A removable deck hatch of 2.66 mm aluminium spans an opening 440 mm long on a cargo vehicle, and sags too easily when 160 kg of cargo stands on it. Two of these parts run lengthwise under the panel, 90 mm to each side of its middle, so each takes up to 785 N; that makes 200 a year. With the panel's underside as datum, a motor below can be raised by its chain adjustment until its top is just under 25 mm away, and the whole hatch is lifted off by hand.

There are just under 25 mm of height, so the section must make good use of them. I fold a channel from 1.9 mm 5052, 60 mm wide and 22 mm high, and weld the edges of its flanges to the panel. Its back then lies as far from the panel as the motor allows, and the two make a closed box.

Counting only the 60 mm of panel above it, the box has about 36,000 mm⁴; the channel alone has 8,100. With 785 N at the middle and supports 464 mm apart, it sags by about 0.6 mm, before the flexing of the bare panel ends is added.

At 420 mm long it drops into the opening with 10 mm free at each end. The alloy is the panel's own, so the weld is simple and the hatch stays light.

CAD program (build123d, mm):

```python
"""Rear hatch stiffener. Its back lies on z = 0, and the panel's underside, the brief's datum, at z = 22."""

from collections import namedtuple
from build123d import *

Case = namedtuple("Case", "length width height")
LIGHT = 1.9
STIFFENER = Case(300, 60, 22)
REAR_STIFFENER_L = 420


def folded(points, t, plane=Plane.XZ):
    """The section of a sheet that lies left of a line of points, bent at an inner radius of its thickness."""
    line = [Vector(*p) for p in points]
    ways = [(b - a).normalized() for a, b in zip(line, line[1:])]
    lefts = [Vector(-w.Y, w.X) for w in ways]
    back = [p + (a + b) * (t / (1 + a.dot(b))) for p, a, b in zip(line, lefts[:1] + lefts, lefts + lefts[-1:])]
    with BuildSketch(plane) as sketch:
        Polygon(*[(p.X, p.Y) for p in line + back[::-1]], align=None)
        for k in range(1, len(line) - 1):
            inner, outer = (back[k], line[k]) if ways[k - 1].cross(ways[k]).Z > 0 else (line[k], back[k])
            fillet(sketch.vertices().sort_by_distance(inner)[0], t)
            fillet(sketch.vertices().sort_by_distance(outer)[0], 2 * t)
    return sketch.sketch


def channel(width, height, t, plane=Plane.XZ):
    """A U with its back on z = 0."""
    return folded([(-width / 2, height), (-width / 2, 0), (width / 2, 0), (width / 2, height)], t, plane)


length = REAR_STIFFENER_L

with BuildPart() as stiffener:
    extrude(channel(STIFFENER.width, STIFFENER.height, LIGHT, Plane.YZ), length / 2, both=True)

result = stiffener.part
```
